A wire deposition head, its feeder and its sheet cover all hang on one plate at the end of a robot arm. Heights are from the tool flange's centre: the plate lies on an adapter, 120 mm wide and reaching from −64 to 108 mm, with M8 threads 47 mm either side at 90 and −42 mm; in front it takes a head block with two M8 screws on the centre line at −2 and −42 mm, a 3.2 kg feeder with M6 screws 42 mm either side at 170 and 350 mm, and three cover rails with M6 screws 35 mm either side at −70, 125 and 400 mm. The head weighs roughly 10 kg, the cover is 120 mm wide inside, and 1,500 plates a year are wanted.

The hole list sets the length: from −88 to 420 mm, 508 mm in all, with 18 to 20 mm beyond the outermost rail screws. The width is 120 mm, so the plate's edges are in line with the inside of the cover, whose sides end 2 mm in front of the plate.

Strength hardly matters. Above the adapter the feeder, doubled for braking, bends the plate by 2 × 31 × 0.152 = 9.4 N m, under 4 MPa. The thickness comes from the threads. At 12 mm, M8 screws that reach 10.5 mm in have 1.3 diameters of hold, and no nuts are needed behind, where the adapter is in the way. The heavy head sits low, where the adapter backs the plate.

6061-T6 flat bar keeps it to about 2 kg. It is milled, and all holes go straight through, so they can be made from one side. The lower corners are rounded to 18 mm, the upper ones to 3 mm.

CAD program (FreeCAD, mm):

```python
"""Backplate, drawn lying flat. The origin is the tool flange's centre: heights run along Y, and Z points away from the flange, with the plate's back at Z 36."""

import FreeCAD as App
import Part
from FreeCAD import Vector


def corners(x, y):
    return (x, y), (-x, y), (-x, -y), (x, -y)


CLEAR = {3: 3.4, 4: 4.5, 5: 5.5, 6: 6.6, 8: 9, 10: 11, 12: 13.5, 16: 17.5}

TOOL_Y = 60
BACK_X = 36
BACK_T = 12
BACK_Z = (-88, 420)
BACK_BOLTS = ((47, 90), (-47, 90), (47, -42), (-47, -42))
RAILS_Z = (-70, 125, 400)
RAIL_BOLTS = ((-35, 0), (35, 0))
MOUNT_Z = -22
MOUNT_BOLTS = ((0, 20), (0, -20))
FEEDER_Z, FEEDER_BOLTS = 260, corners(42, 90)

# Through holes: diameter and centres; tapped holes have the thread's outer diameter
BACKPLATE_CUTS = [
    # adapter screws
    (CLEAR[8], BACK_BOLTS),
    # rail and feeder screws
    (6, [(x, z) for z in RAILS_Z for x, _ in RAIL_BOLTS] + [(x, FEEDER_Z + z) for x, z in FEEDER_BOLTS]),
    # mount screws
    (8, [(x, MOUNT_Z + z) for x, z in MOUNT_BOLTS]),
]


def upright_edges(shape, y):
    """The plate's corner edges along Z at a height y."""
    middle = BACK_X + BACK_T / 2
    return [e for e in shape.Edges
            if abs(e.CenterOfMass.z - middle) < 1e-4 and abs(e.CenterOfMass.y - y) < 1e-4]


part = Part.makeBox(2 * TOOL_Y, BACK_Z[1] - BACK_Z[0], BACK_T, Vector(-TOOL_Y, BACK_Z[0], BACK_X))
part = part.makeFillet(3, upright_edges(part, BACK_Z[1]))
part = part.makeFillet(18, upright_edges(part, BACK_Z[0]))

tools = [Part.makeCylinder(d / 2, BACK_T + 2, Vector(x, y, BACK_X - 1))
         for d, at in BACKPLATE_CUTS for x, y in at]
result = part.cut(tools)
Part.show(result)
```
